A toy robot's belly has a six-sided window in a green frame. A dark panel behind it fills the view and should look like machinery.

Datum: the window's lower edge on the middle line, at the frame's front face. Sizes in mm as (sideways, up).

- Window corners: (±9.3, 29.3), (±14.2, 11.3), (±8.4, 0). The frame is 1.3 thick.
- Recess behind the frame, its sides opening 8° toward the rear, corners where it meets the frame: (±9.8, 30.2), (±15.4, 11.1), (±8.3, −3.7), and a rounded tip at (0, −6.1).
- Two ribs of the torso, 1.3 wide at their ends, at ±6 sideways and from 4.6 to 26.3 up, end 2.65 behind the frame's front face and close the recess.
- The panel goes in from behind before the frame is fitted to the torso. It must not rattle, fall out or stand proud of the frame.
- A child may press on it with 90 N.
- Indoor use; 100,000 a year.

Frame and ribs leave a gap of 1.35 mm, so a 1.3 mm plate is trapped without screws or glue. Moulded ABS suits the number and takes the relief in the same shot.

The outline follows the recess with 0.08 mm of play, and its edges lean 3° so that it drops in. At the bottom it stops square, about 2.7 mm before the recess's tip. The gate sits on that free edge, where its vestige touches nothing.

The face is raised by 0.9 mm, out to 0.6 mm from the window's edge. Lines 0.4 mm deep divide it into a middle rib 7.2 mm wide, with three slits, and two side ribs, which give the look of machinery. All stay below the frame's face.

The raised face also stiffens the plate between its supports. With 90 N at the centre of a 10.7 mm span, 20 mm of the panel's height sharing it and 2.2 mm of thickness, the stress is about 241/16 = 15 MPa. ABS yields near 40 MPa.

Outside the torso's ribs a bare 1.3 mm plate would be too weak. It has nothing behind it there, and 90 N at 10 mm sideways acts 3.35 mm beyond a rib: 302/5.6 = 54 MPa. That is why the face is raised on both sides of the middle rib too, and the side ribs are only marked by lines. Even under such a line 1.8 mm is left, and the stress is 302/10.8 = 28 MPa.

The part in CadQuery (millimetres):

```python
"""Belly panel."""

import math
import cadquery as cq

SIDES = (1, -1)  # the robot's left, then its right
TRIM_WALL = 1.3
FRAME = [(10.8, 156.8), (16.8, 136.3), (9.2, 120.5)]
WINDOW = [(9.3, 154.6), (14.2, 136.6), (8.4, 125.3)]
CORNER = 0.3


def tan(degrees):
    return math.tan(math.radians(degrees))


def outline(half, inset, r, height):
    """A symmetric outline from its right half, moved inward and rounded, at that height."""
    points = [(-u, v) for u, v in half] + half[::-1]
    wire = cq.Workplane("XY").polyline(points).close().offset2D(-inset).val()
    return cq.Sketch().face(wire).vertices().fillet(r).reset().moved(cq.Location((0, 0, height)))


def make_belly_panel():
    """Lies on XY, face up, with its back at z = 0. The brief's datum is at y = 125.3, z = 2.6."""
    # it ends short of the frame's tip, which leaves room for the gate's vestige
    inset, flare = TRIM_WALL + 0.08, TRIM_WALL * tan(3)
    panel = (
        cq.Workplane("XY")
        .placeSketch(
            outline(FRAME, inset - flare, CORNER + flare, 0),
            outline(FRAME, inset, CORNER, TRIM_WALL),
        )
        .loft(ruled=True)
    )

    # raised face, which bears a press outside the torso's ribs
    raised = (
        cq.Workplane("XY")
        .placeSketch(
            outline(WINDOW, 0.6, CORNER, TRIM_WALL),
            outline(WINDOW, 0.6 + 0.9 * tan(10), CORNER, TRIM_WALL + 0.9),
        )
        .loft(ruled=True)
    )
    panel = panel.union(raised)

    # lines, which leave a middle rib and two side ribs between them
    widening = 2 * 0.5 * tan(10)
    for s in SIDES:
        for u in (3.6, 6):
            line = (
                cq.Workplane("XY", origin=(s * (u + 0.6), 140.5, TRIM_WALL + 0.5))
                .rect(1.2, 24)
                .workplane(offset=0.5)
                .rect(1.2 + widening, 24 + widening)
                .loft(ruled=True)
            )
            panel = panel.cut(line)

    # slits
    slits = (
        cq.Workplane("XY", origin=(0, 0, TRIM_WALL + 0.4))
        .pushPoints([(0, v + 0.5) for v in (146, 148.2, 150.4)])
        .rect(5, 1)
        .extrude(1.6)
    )
    return panel.cut(slits)


result = make_belly_panel()
```
